One motor in a floor-mopping robot drives both its wheels and its steering, and a single worm has to turn both gears.
- Motor shaft 2 mm, with a knurl of 2.04 mm from 1 to 11 mm beyond a 3.4 mm stop collar. The collar's face is the datum.
- Wheel gear: acetal, 30 teeth, module 0.5, 20°, straight teeth 0.685 mm thick, face 4 mm; its axis crosses 10.5 mm below the shaft, 5 mm from the datum.
- Steering gear: acetal, 24 straight teeth 0.725 mm thick, same module, face 5 mm; its axis passes 9 mm to the side, 9.5 mm from the datum.
- 3,600 rpm both ways, 12 mN m stalled. The wheels must not drive the motor.
- Greased; 100,000 a year.

Both centre distances leave a pitch diameter of 6 mm. A single start then has a lead angle of atan(1.57 / 18.85) = 4.8°, shallow enough to hold against the wheels in greased running.

Length follows from the two gears. The wheel gear's tips meet the thread from 1.1 to 8.9 mm and the steering gear's from 6 to 13 mm, so 13 mm serves both.

The gears' teeth are straight while the thread slopes. I therefore cut the groove 0.86 mm wide at the pitch line, which leaves 0.13 to 0.17 mm of play for the teeth to stand across it.

Free-cutting brass turns cleanly and runs well on acetal. Bore and thread are made in one chucking, so they stay concentric at motor speed. The 2 mm bore presses over the knurl up to the collar, with 1.4 mm of metal left under the thread and a lead-in at the collar end.

The model, in FreeCAD:

```python
"""Worm. Single start, right hand; its groove crosses +x at z = 0 and at each lead."""

from math import pi, radians, tan

import FreeCAD as App
import Part
from FreeCAD import Vector

LEAD_IN = 0.3
FINE = 0.5
WORM_PD = 6
WORM_LONG = 13
WORM_LEAD = pi * FINE
WORM_GROOVE = 0.4
SHAFT_D = 2


def bores(shape, points, mouth, floor, d, lead=LEAD_IN):
    """Straight pin holes with a lead-in at the mouth."""
    along = Vector(0, 0, 1 if floor > mouth else -1)
    for x, y in points:
        start = Vector(x, y, mouth)
        shape = shape.cut(Part.makeCylinder(d / 2, abs(floor - mouth), start, along))
        if lead:
            shape = shape.cut(Part.makeCone(d / 2 + lead, d / 2, lead, start, along))
    return shape


tip, root = WORM_PD / 2 + FINE, WORM_PD / 2 - 1.25 * FINE
mouth = WORM_GROOVE / 2 + (tip + 0.1 - root) * tan(radians(20))

turn = Part.makeHelix(WORM_LEAD, WORM_LEAD, WORM_PD / 2)
profile = Part.makePolygon([
    Vector(root, 0, -WORM_GROOVE / 2),
    Vector(tip + 0.1, 0, -mouth),
    Vector(tip + 0.1, 0, mouth),
    Vector(root, 0, WORM_GROOVE / 2),
    Vector(root, 0, -WORM_GROOVE / 2),
])
groove = Part.Wire(turn).makePipeShell([profile], True, True)

worm = Part.makeCylinder(tip, WORM_LONG).rotated(Vector(0, 0, 0), Vector(0, 0, 1), 45)
worm = worm.makeChamfer(LEAD_IN, [e for e in worm.Edges if isinstance(e.Curve, Part.Circle)])
for k in range(-1, int(WORM_LONG / WORM_LEAD) + 2):
    worm = worm.cut(groove.translated(Vector(0, 0, k * WORM_LEAD)))
worm = bores(worm, [(0, 0)], 0, WORM_LONG, SHAFT_D)

result = worm
Part.show(result)
```
